Job: the soft part between the wearer's skin and the hard shell of a partial hand prosthesis. It must hold on to the limb by itself, go on over the palm and a thumb remnant, and come off daily for washing.

The inside is the wearer's scan. In scan axes (X to the wrist, Y to the little finger, Z to the back, mm) it must end at a plane through (94, 42, 47), square to (0.83, 0.55, 0.05), to leave the wrist free.

Two metal anchors tie it to the shell, on the skin nearest (63, 21, 71) and (50, 54.5, 76). Each has a perforated 16 mm flange, 0.6 thick, and a 9 mm collar that reaches 3.1 above the flange's underside. On the collar stands a 7 mm barrel, 3.8 long, which fits a hole in the shell, and an M5 thread for the shell's screw runs right through. No metal may touch skin. The shell can be hollowed by up to 3 mm there.

We make 100 a year, no two alike.

It has to stretch over the thumb and then close behind it, against skin all day, so silicone is the obvious material. With no two alike, a steel mould makes no sense. Two-part silicone is pressed round a copy of the limb, between two shells printed from the same scan, and peeled off through the wrist opening.

The wall is 1.5 mm, thin enough to stretch and to keep the hand slim. That can't bury a flange and a 3.1 mm collar, so I build the wall up by 2.7 mm round each anchor. All of this goes outward, into the room that the shell gives, and the inside stays smooth. The anchors lie in the mould, each on an M5 screw through the outer shell that fills its thread and holds its flange 1.2 mm off the copy, and silicone runs through the holes of their flanges and locks them. The thumb remnant gets a closed lobe, and the wrist end is cut to the given plane.

CAD program (build123d, mm):

```python
"""Socket, in scan axes. Tapered rods under a smooth skin stand in for the scan.

That skin, at level 0, is the socket's outside before it is built up. The wearer's own skin lies SOCKET_WALL under it.
"""

import math
from bisect import bisect
from functools import cache
from itertools import accumulate
from build123d import *

LEAD_IN = 0.3
PALM = [((-1, 4, 48, 10.5), (91, 26, 50, 10)), ((-11, 27, 53, 8.5), (84, 35, 53, 9)),
        ((-5, 49, 55, 9), (77, 46, 61, 11)), ((-5, 71.5, 39.5, 11.5), (74, 56, 54, 12))]
THUMB = [((19, -19, 24, 14), (49, -1, 28, 15)), ((36, -5, 29, 12.5), (99, 20, 39, 16.5)), ((13, -6, 44, 6.5), (36, 3, 45, 7))]
CROWN = [((41, 55, 59, 5.5), (53, 55, 62, 6))]
HEEL = [((32, 72.5, 36.5, 9.5), (78, 50, 42, 12)), ((52, 18, 34, 10), (90, 35, 36, 12))]
PADS = [((6, 14, 39, 1.5), (30, 18, 42, 1.5)), ((0, 37, 45, 3), (30, 37, 45, 3)), ((-2, 69.5, 36, 7.5), HEEL[0][0])]  # of the palm
BLEND, HAND_MIDDLE, HAND_TILT = 5, (35, 25, 48), 25
STUMP = [((32, 12, 48.5, 9), (91, 26, 48, 9)), ((19, 29.5, 52.5, 7), (84, 35, 51, 8)),
         ((24, 48, 56, 8.5), (78, 46, 58, 9)), ((26, 66, 45, 10.5), (74, 56, 53.5, 11.5))]
STUMP_PADS = [((22, 18, 38, 2), PADS[0][1]), ((15, 32, 42, 2), (19, 52, 40, 2)), ((19.5, 70, 33, 6.5), PADS[2][1])]
WRIST = [((76, 48, 67, 5), (92, 36, 58, 5))]  # its back
WEB = [((12, -13, 40, 3.5), (36, 2, 45, 7.5))]  # between thumb and palm
SOCKET_WALL, SHELL_GAP, SHELL_WALL = 1.5, 0.1, 2.1
BUILD_UP, BUILD_UP_R = 2.7, 17  # the silicone is built up outward round each anchor, and the shell is hollowed to suit
CUFF_AT, CUFF_WAY = (94, 42, 47), (0.83, 0.55, 0.05)  # plane of the wrist opening
SHELL_SCREWS = [(63, 21, 71), (50, 54.5, 76)]
ANCHOR_D, BARREL_L, COLLAR_D, COLLAR_L, FLANGE_D, FLANGE_T = 7, 3.8, 9, 3.1, 16, 0.6
CLAMPED = 4
FLANGE_HOLES, FLANGE_HOLE_D, FLANGE_HOLE_R = 8, 2, 6
LOW = (Align.CENTER, Align.CENTER, Align.MIN)


def polar(r, angle, start=(0, 0)):
    return start[0] + r * math.cos(math.radians(angle)), start[1] + r * math.sin(math.radians(angle))


def ring_through(points):
    return Wire([Edge.make_spline(points, periodic=True, parameters=list(range(len(points) + 1)))])


def bones(palm, others):
    """The limb's rods, with one more between each two of the palm."""
    mean = lambda a, b: tuple((u + v) / 2 for u, v in zip(a, b))
    rods = []
    for a, b in palm + [(mean(a[0], b[0]), mean(a[1], b[1])) for a, b in zip(palm, palm[1:])] + others + THUMB[:2] + HEEL:
        length = math.dist(a[:3], b[:3])
        rods.append((*a, *((v - u) / length for u, v in zip(a, b)), length))
    return tuple(rods)


HAND, LIMB = bones(PALM, PADS + CROWN + THUMB[2:]), bones(STUMP, STUMP_PADS + WRIST + WEB)
SECTION = Plane(HAND_MIDDLE, x_dir=(0, *polar(1, HAND_TILT - 90)), z_dir=(0, *polar(1, HAND_TILT)))


def height(rods, px, py, pz):
    """How far a point lies above the skin."""
    total = 0
    for x, y, z, r, ux, uy, uz, taper, length in rods:
        x, y, z = px - x, py - y, pz - z
        along = x * ux + y * uy + z * uz
        aside = math.sqrt(abs(x * x + y * y + z * z - along * along))
        t = min(max(along + aside * taper, 0), length)
        total += math.exp((r + taper * t - math.hypot(along - t, aside)) / BLEND)
    return -BLEND * math.log(total)


def on_skin(rods, point, level=0.0, steps=4):
    """The place nearest a point that lies level above the skin, and the way out there."""
    point = Vector(point)
    for _ in range(steps):
        x, y, z = point
        above = height(rods, x, y, z)
        slope = Vector(height(rods, x + 0.01, y, z) - above, height(rods, x, y + 0.01, z) - above, height(rods, x, y, z + 0.01) - above) / 0.01
        point += slope * ((level - above) / slope.length**2)
    return point, slope.normalized()


def girth(rods, level, centre, count):
    """Points round the skin in a plane through centre, closer together at the knuckles and the wrist."""
    points, (x, y, z) = [], centre
    for k in range(4 * count + 1):
        u, v = polar(1, 90 * k / count)
        dx, dy, dz = (SECTION.x_dir * u + SECTION.y_dir * 3 * v).normalized()
        t = 0
        while abs(miss := height(rods, x + t * dx, y + t * dy, z + t * dz) - level) > 0.002:
            t -= miss
        points.append(Vector(x + t * dx, y + t * dy, z + t * dz))
    run = [0, *accumulate(math.hypot((b - a).length, 1.5 * (b - a).dot(SECTION.x_dir)) for a, b in zip(points, points[1:]))]
    spots = [(bisect(run, s := run[-1] * k / count) - 1, s) for k in range(count)]
    return [points[i] + (points[i + 1] - points[i]) * ((s - run[i]) / (run[i + 1] - run[i])) for i, s in spots]


@cache
def sections(rods, level, count=48):
    """Rings of points on the skin, across the hand from the thumb to the little finger."""
    way, middle, ends = SECTION.z_dir, Vector(HAND_MIDDLE), []
    for side in (-1, 1):
        end = middle + way * 60 * side
        for _ in range(40):
            end, _ = on_skin(rods, end + way * 15 * side, level)
        ends.append(end - way * 0.06 * side)
    first, last = ((end - middle).dot(way) for end in ends)
    rings = []
    for k in range(count + 1):
        s = first + (last - first) * (1 - math.cos(math.pi * k / count)) / 2
        centre = middle + (ends[s > 0] - middle) * (s / (last if s > 0 else first))
        rings.append(girth(rods, level, sum(girth(rods, level, centre, 6), Vector()) / 6, count))
    for _ in range(14):  # evens out their spacing
        rings[1:-1] = [[on_skin(rods, (a + b + c) / 3, level, 1)[0] for a, b, c in zip(*rings[k - 1:k + 2])] for k in range(1, count)]
    return rings


def swell(point, a, b, r):
    """1 on the line from a to b, and fading away from it, to 1/e at r."""
    a, b = Vector(a), Vector(b)
    nearest = a + (b - a) * min(max((point - a).dot(b - a) / ((b - a).length**2 or 1), 0), 1)
    return math.exp(-((point - nearest).length / r) ** 3)


@cache
def skin(rods, level, more=lambda point: 0):
    """The solid inside the skin, grown by level and in places by more."""
    rings = [[on_skin(rods, point, level + more(point), 2)[0] for point in ring] for ring in sections(rods, SHELL_GAP + SHELL_WALL if rods == HAND else 0)]
    for k in (0, -1):
        cap = Plane(sum(rings[k], Vector()) / len(rings[k]), z_dir=SECTION.z_dir)
        rings[k] = [point.project_to_plane(cap) for point in rings[k]]
    edges = [ring_through(ring).edge() for ring in rings]
    wrist = [edge.param_at_point(ring[3 * len(ring) // 4]) for edge, ring in zip(edges, rings)]
    return Solid.make_loft([Wire([edge.trim(0, t), edge.trim(t, 1)]) for edge, t in zip(edges, wrist)])


ANCHOR_SPOTS = [on_skin(LIMB, at)[0] for at in SHELL_SCREWS]


def build_up(point):
    return BUILD_UP * sum(swell(point, at, at, BUILD_UP_R) for at in ANCHOR_SPOTS)


def shell_screw_places():
    """Seats of the screw heads, with Z pointing out of the shell."""
    seats = [on_skin(LIMB, at, BUILD_UP + SHELL_GAP + CLAMPED) for at in SHELL_SCREWS]
    return [Location(Plane(origin=point, z_dir=way)) for point, way in seats]


CUFF = Plane(origin=CUFF_AT, z_dir=CUFF_WAY)
ANCHOR_L = COLLAR_L + BARREL_L


def anchor_places():
    return [place * Pos(0, 0, -CLAMPED - COLLAR_L) for place in shell_screw_places()]


def anchor_blank():
    """The silicone flows through the flange's holes and keeps it from turning. The barrel takes the shell's pull, and the screw clamps it on the collar."""
    with BuildPart() as anchor:
        Cylinder(FLANGE_D / 2, FLANGE_T, align=LOW)
        Cylinder(COLLAR_D / 2, COLLAR_L, align=LOW)
        Cylinder(ANCHOR_D / 2, ANCHOR_L, align=LOW)
        chamfer(anchor.edges().sort_by(Axis.Z)[-1], LEAD_IN)
        with PolarLocations(FLANGE_HOLE_R, FLANGE_HOLES):
            Hole(FLANGE_HOLE_D / 2)
    return anchor.part


def limb():
    return skin(LIMB, -SOCKET_WALL)


def socket_outside():
    return skin(LIMB, 0, build_up)


with BuildPart() as socket:
    add(socket_outside())
    add(limb(), mode=Mode.SUBTRACT)
    split(bisect_by=CUFF, keep=Keep.BOTTOM)
    with Locations(*anchor_places()):
        add(anchor_blank(), mode=Mode.SUBTRACT)

result = socket.part
```
